The last part of a trumpet's air column opens into the room; its shape tunes the upper notes and sends out the sound. It is brazed end to end to a conical stem, 26.5 mm outside with a 0.6 mm wall, which widens by 1.5° a side. The column ends about 120 mm beyond that joint.

A hoop of 1.5 mm brass wire stiffens the outer edge and has to be held there for good. The case leaves room for 135 mm across. Knocks and careless hands put up to 30 N sideways on the edge. Light walls are wanted for a quick response. The shop has a spinning lathe and starts from flat sheet; it makes 1,200 a year.

The shape is round and only ever opens, so it can be spun from a disc and come straight off its mandrel. Soft C260 brass takes this in three stages, annealed between them. The flat nose is then cut out to open the joint.

The wall is 0.5 mm, so its whole edge bears on the stem's 0.6 mm. At the joint, 30 N on a 120 mm lever gives 3,600 / 260 mm³ = 14 MPa.

The flare leaves the joint at 3.5° a side and opens ever faster: about 42 mm across after 71 mm, 69 mm after 104 mm and 118 mm at the end. How it tunes the upper notes has to be tested by playing.

At the edge the sheet is rolled 270° round the wire, which locks the hoop in and leaves a smooth bead 121 mm across. The flare is gold plated.

The part in OpenSCAD (millimetres):

```openscad
// Bell. The origin is at the stem's narrow end: the joint lies at z = 195, and the flare opens toward +z.

$fn = 180;

WALL = 0.5;
BELL_JOINT = 26.5;
BELL_STEM_L = 195;
BELL_FLARE = [[BELL_JOINT / 2, BELL_STEM_L], [16.2, 232], [21, 266], [25.7, 283], [34.5, 299], [45, 309], [59, 315.5]];
FLARE_SLOPE = 3.5;
RIM_WIRE = 1.5;
RIM_SLOPE = 18;
RIM_CURL = 270;
RIM_R = RIM_WIRE / 2 + 0.02;

SPAN_STEPS = 16; // segments between two points of the flare
CURL_STEPS = 36;

// The unit vector at an angle above the radius, in the half-section.
function heading(angle) = [cos(angle), sin(angle)];

last = len(BELL_FLARE) - 1;
RIM_CENTRE = BELL_FLARE[last] + heading(RIM_SLOPE - 90) * RIM_R;

neck = heading(90 - FLARE_SLOPE);
rim = heading(RIM_SLOPE);
curl = RIM_R + WALL / 2;

// The middle of the wall: a cubic spline through these points, with its ends along neck and rim
points = [
    for (i = [0 : last - 1]) BELL_FLARE[i] - [WALL / 2, 0],
    RIM_CENTRE + heading(RIM_SLOPE + 90) * curl
];
chords = [for (i = [0 : last - 1]) norm(points[i + 1] - points[i])];

// Forward elimination: the tangent at point i is [0] - [1] * the tangent at point i + 1.
function eliminate(i) =
    i == 0 ? [neck, 0] :
    let (
        before = eliminate(i - 1),
        a = chords[i - 1],
        b = chords[i],
        pivot = 2 * (a + b) - b * before[1],
        pull = 3 * (b / a * (points[i] - points[i - 1]) + a / b * (points[i + 1] - points[i]))
    )
    [(pull - b * before[0]) / pivot, a / pivot];

function tangent(i) =
    i == last ? rim :
    let (e = eliminate(i)) e[0] - e[1] * tangent(i + 1);

tangents = [for (i = [0 : last]) tangent(i)];

// The point at u (0 to 1) of span i, moved off the middle by a distance to the left.
function flare_point(i, u, distance) =
    let (
        step = points[i + 1] - points[i],
        t0 = tangents[i] * chords[i],
        t1 = tangents[i + 1] * chords[i],
        c2 = 3 * step - 2 * t0 - t1,
        c3 = t0 + t1 - 2 * step,
        along = t0 + 2 * u * c2 + 3 * u * u * c3
    )
    points[i] + u * t0 + u * u * c2 + u * u * u * c3
        + [-along[1], along[0]] / norm(along) * distance;

// The flare's inside (1) or outside (-1), as points from neck to rim; until the rim is rolled it runs on straight.
function bell_face(side, rolled = true) =
    let (
        radius = curl + side * WALL / 2,
        end = RIM_CENTRE + heading(RIM_SLOPE + 90) * radius
    )
    concat(
        [[flare_point(0, 0, side * WALL / 2)[0], BELL_STEM_L]],
        [
            for (i = [0 : last - 1], k = [0 : SPAN_STEPS - 1])
                if (i + k > 0) flare_point(i, k / SPAN_STEPS, side * WALL / 2)
        ],
        rolled
            ? [for (k = [0 : CURL_STEPS]) RIM_CENTRE + heading(RIM_SLOPE + 90 - RIM_CURL * k / CURL_STEPS) * radius]
            : [end, end + rim * (curl * RIM_CURL * PI / 180)]
    );

rolled = true;

// The flare of a two-piece bell: spun from a disc, and brazed to the stem; the seam is buffed out
module bell() {
    inside = bell_face(1, rolled);
    outside = bell_face(-1, rolled);
    rotate_extrude()
        polygon(concat(inside, [for (i = [len(outside) - 1 : -1 : 0]) outside[i]]));
}

bell();
```
